On each side of a conveyor's bed, a plate holds one bearing of the drive drum and slides along the bed to set it. Lengths count from the drum's axis toward the bed's far end.

- Bearing housing: spigot 52.95 mm, 12 mm long, flange 73 mm, four M4 screws on a 62 mm circle.
- Bed: the plate lies on the web's outer face. Slots 8.2 mm high at axis height let two M8 bolts at 96 and 156 mm move 6 mm each way; they screw into a bar behind the web. A further 8.2 mm slot guides an 8 mm pin at 62 mm, 18 mm below the axis at the front and 18 mm above it at the rear.
- Adjuster: an M8 spindle, 6 mm outside the web. Its tip is at 184 mm in the middle position.
- Load: 600 N a side from the belt; up to 1.2 kN with the chain.
- Room: 39 mm above the axis, 43 mm below.
- One design for both sides, 200 a year.

A flat plate does all of this, so it is laser-cut from 12 mm S235. The bore is then milled to 53 mm H7, as it sets the drum's position.

The thickness comes from the spindle. Its M8 thread enters the plate's far edge, and 12 mm leaves 2 mm of steel on either side. The spindle sits 16 mm deep in the middle position and 22 mm at the end of its travel, so the thread is 24 mm deep.

The plate is 76 mm high, with a round nose of 38 mm radius that backs the whole 73 mm flange. It stays 1 mm below the bed's top. It reaches 200 mm from the axis.

Two 9 mm holes take the clamping bolts. The guide pin is pressed into a reamed hole and keeps the plate at its height while the bolts are slack. Turned over about its length, the plate brings the pin from below the axis to above it, so one piece fits both sides.

It is painted, hanging by a 3 mm hole.

CAD program (FreeCAD, mm):

```python
"""Drum plate."""

import math

import FreeCAD as App
import Part
from FreeCAD import Vector

CLEAR = {4: 4.5, 5: 5.5, 6: 6.6, 8: 9}
CORE = {4: 3.3, 5: 4.2, 8: 6.8, 10: 8.5}  # tapping drills
BORE_TIGHT = 0.02
EDGE = 0.5
PLATE_R = 2
CORE_BEYOND, DRILL_POINT = 5, 0.3  # a blind thread's core hole past it; a drill's point, by its diameter
SPIGOT_D = 53
HOUSING_PCD = 62
PLATE_H, PLATE_L, PLATE_T, PLATE_BOLT_X = 76, 200, 12, (96, 156)
DRIVE_TRAVEL = 6  # each way
PLATE_EYE_AT, PLATE_EYE_D = (36, 32), 3
PIN_AT = (62, -18)
PIN_D = 8
SPINDLE_IN = 16
SPINDLE_TAP = SPINDLE_IN + DRIVE_TRAVEL + 2

DOWN = Vector(0, 0, -1)


def circle_of_four(d):
    angles = [math.radians(45 + 90 * k) for k in range(4)]
    return [(d / 2 * math.cos(a), d / 2 * math.sin(a)) for a in angles]


def drilled_hole(d, depth):
    hole = Part.makeCylinder(d / 2, depth, Vector(0, 0, 0), DOWN)
    point = Part.makeCone(d / 2, 0, DRILL_POINT * d, Vector(0, 0, -depth), DOWN)
    return hole.fuse(point)


def blind_thread(d, depth):
    thread = Part.makeCylinder(d / 2, depth, Vector(0, 0, 0), DOWN)
    return drilled_hole(CORE[d], depth + CORE_BEYOND).fuse(thread).removeSplitter()


def through_hole(x, y, d):
    return Part.makeCylinder(d / 2, PLATE_T, Vector(x, y, 0))


PLATE_TAPS = circle_of_four(HOUSING_PCD)
SPINDLE_HOLE = App.Placement(Vector(PLATE_L, 0, PLATE_T / 2), App.Rotation(Vector(0, 1, 0), 90))
PIN_SEAT_D = PIN_D - BORE_TIGHT


def plate_outline():
    half = PLATE_H / 2
    x, y = PLATE_L - PLATE_R, half - PLATE_R  # the corner rounds' centres
    mid = PLATE_R * math.sqrt(0.5)
    return Part.Wire([
        Part.LineSegment(Vector(0, -half, 0), Vector(x, -half, 0)).toShape(),
        Part.Arc(Vector(x, -half, 0), Vector(x + mid, -y - mid, 0), Vector(PLATE_L, -y, 0)).toShape(),
        Part.LineSegment(Vector(PLATE_L, -y, 0), Vector(PLATE_L, y, 0)).toShape(),
        Part.Arc(Vector(PLATE_L, y, 0), Vector(x + mid, y + mid, 0), Vector(x, half, 0)).toShape(),
        Part.LineSegment(Vector(x, half, 0), Vector(0, half, 0)).toShape(),
        Part.Arc(Vector(0, half, 0), Vector(-half, 0, 0), Vector(0, -half, 0)).toShape(),
    ])


def make_drum_plate():
    plate = Part.Face(plate_outline()).extrude(Vector(0, 0, PLATE_T))
    # H7, for the housing's spigot
    plate = plate.cut(through_hole(0, 0, SPIGOT_D))
    plate = plate.cut(Part.makeCone(SPIGOT_D / 2, SPIGOT_D / 2 + EDGE, EDGE, Vector(0, 0, PLATE_T - EDGE)))
    for x, y in PLATE_TAPS:  # M4
        plate = plate.cut(through_hole(x, y, 4))
    for x in PLATE_BOLT_X:
        plate = plate.cut(through_hole(x, 0, CLEAR[8]))
    # reamed for a press fit
    plate = plate.cut(through_hole(*PIN_AT, PIN_SEAT_D))
    # it hangs by this for painting
    plate = plate.cut(through_hole(*PLATE_EYE_AT, PLATE_EYE_D))
    # M8
    spindle_thread = blind_thread(8, SPINDLE_TAP).transformed(SPINDLE_HOLE.toMatrix())
    return plate.cut(spindle_thread).removeSplitter()


result = make_drum_plate()
Part.show(result)
```
